Fitters and operators need a firm spot beside a rotary table for the magnetic foot of a dial indicator. It looks up through an 82 x 74 mm opening in a sheet deck, whose mat surface is the datum, and must not touch the deck. A steel pillar on the granite base supports it 3 mm below the datum. The pillar's head is 78 x 30 mm, with its long side along the opening's 82 mm; its middle is 21 mm from the opening's centre, toward one long edge. The head has two 5.5 mm holes, 64 mm apart, for M5 screws from below, which reach 5 mm above it. A hand may press with 50 N on the unsupported edge, and the part itself should bend by no more than 2 µm there. 40 a year.

A magnetic foot needs steel, and the support on one side only makes this a short shelf. It reaches 42 mm past the pillar.

A block of C45, 80 x 72 x 10 mm, leaves 1 mm to the deck all round and stands 7 mm above the mat. Under 50 N at the free edge it bends by 50 x 42³ / (3 x 210,000 x 6667) = 0.9 µm.

The two M5 threads are blind, 7 mm deep from below, and leave 3 mm of steel above them, so the working face has no holes to catch dirt or tilt a foot. The corners have a 2 mm radius, and a 1 mm chamfer runs round the top for the hands. The block is milled all over and blackened, because paint would hold the magnet off.

The model, in FreeCAD:

```python
"""Indicator pad. The origin is the middle of its underside, 3 mm below the mat's surface; z points up."""

import math
import FreeCAD as App
import Part
from FreeCAD import Vector

PAD_W, PAD_D, PAD_T = 80, 72, 10
PILLAR_HEAD = 78
PILLAR_OFFSET = 21
SCREW_D, SCREW_LENGTH, SCREW_GRIP = 5, 16, 11


def pair(apart, middle=0):
    return middle - apart / 2, middle + apart / 2


def thread_depth(d, length, grip):
    return math.ceil(length - grip + d / 4)


pad = Part.makeBox(PAD_W, PAD_D, PAD_T, Vector(-PAD_W / 2, -PAD_D / 2, 0))
corners = [e for e in pad.Edges if abs(e.CenterOfMass.z - PAD_T / 2) < 0.01]
pad = pad.makeFillet(2, corners)
top_edges = [e for e in pad.Edges if e.CenterOfMass.z > PAD_T - 0.01]
pad = pad.makeChamfer(1, top_edges)

# Tapped holes, open at the underside
depth = thread_depth(SCREW_D, SCREW_LENGTH, SCREW_GRIP)
holes = [
    Part.makeCylinder(SCREW_D / 2, depth, Vector(x, -PILLAR_OFFSET, 0))
    for x in pair(PILLAR_HEAD - 14)
]
pad = pad.cut(holes)

result = pad
Part.show(result)
```
